Behind a flat bracket plate sit the two coils of a string pickup, and this cup encloses them and holds them to the plate. Distances run back from the plate. The coils' spools are 15 mm in diameter and 11.5 mm long, with axes 21 mm apart. An 8 mm magnet on each axis reaches from 9.5 to 12.5 mm. Two 1 mm solder pins per spool stand 6 mm to either side of the axis, square to the line of the coils, and end at 17 mm; leads are soldered to them from behind. The ends of each winding, 0.15 mm thick, cross the spool's back face and are soldered to the pins there. The pins must keep the spools from turning while screws are driven into them. The plate has two 2.5 mm holes, 43 mm apart on the same line, and is 7 mm thick and 56 mm long. Four cups a year, indoors.

The shape is a small deep box with close-set pockets, needed four times a year, so it is printed in PETG, solid, standing on its floor.

An oblong pocket 16 mm wide and 11.7 mm deep takes both spools with 0.5 mm round them and 0.2 mm behind, where the 0.15 mm winding ends pass. Two 8.4 mm recesses in its floor go on to 12.7 mm for the magnets and leave 1.4 mm of plastic behind them. The whole cup is 14.1 mm deep, so the pins stand out 2.9 mm for the leads.

The pins pass through 1.6 mm holes. That leaves 0.3 mm round each centred pin, which keeps a pin hot from soldering off the plastic, yet the spool can turn only a little before the pins catch. Driving a spool's screw brings its pins up against the plastic, so the leads are soldered on before that, with the pins centred in their holes. The joints of the winding ends must be slim enough to enter these holes.

An ear at each end, 6.5 mm wide, has a 1.8 mm pilot 10 mm deep. A 2.2 by 16 mm tapping screw through the plate enters it by 9 mm.

CAD program (CadQuery, mm):

```python
"""Pickup cup. Holds two coils, wound against each other, and their magnets. The terminals stand through its floor and keep the coils from turning."""

import cadquery as cq

LEFT, RIGHT = -1, 1
SIDES = (LEFT, RIGHT)
PRINT_PLAY = 0.2
POLE_PITCH, CUP_SCREWS, CUP_WALL, CUP_EAR = 21, 43, 1.6, 10
PICKUP_BOBBIN = (15, 8, 11.5)
MAGNET_SEAT = 2
TERMINAL_PITCH = 12
TERMINAL_CLEAR = 1.6
MAGNET_D = 8
MAGNET_H = 3
SMALL_PILOT = 1.8
BOSS_D = 6.5
PICKUP_MAGNET_Z = PICKUP_BOBBIN[2] - MAGNET_SEAT
TERMINALS = [(s * TERMINAL_PITCH / 2, t * POLE_PITCH / 2) for s in SIDES for t in SIDES]

room, high = PICKUP_BOBBIN[0] + 1, PICKUP_MAGNET_Z + MAGNET_H + CUP_WALL
outer = room + 2 * CUP_WALL

ears = cq.Workplane("XY").slot2D(CUP_SCREWS + BOSS_D, BOSS_D, 90).extrude(high)
pocket = (
    cq.Workplane("XY")
    .slot2D(POLE_PITCH + room, room, 90)
    .extrude(PICKUP_BOBBIN[2] + PRINT_PLAY)
)
cup = (
    cq.Workplane("XY")
    .slot2D(POLE_PITCH + outer, outer, 90)
    .extrude(high)
    .union(ears)
    .faces(">Z")
    .edges()
    .chamfer(0.5)
    .cut(pocket)
)
cup = (
    cup.rarray(1, POLE_PITCH, 1, 2)
    .circle(MAGNET_D / 2 + PRINT_PLAY)
    .cutBlind(PICKUP_MAGNET_Z + MAGNET_H + PRINT_PLAY)
    .pushPoints(TERMINALS)
    .circle(TERMINAL_CLEAR / 2)
    .cutBlind(high)
    .rarray(1, CUP_SCREWS, 1, 2)
    .circle(SMALL_PILOT / 2)
    .cutBlind(CUP_EAR)
)

result = cup
```
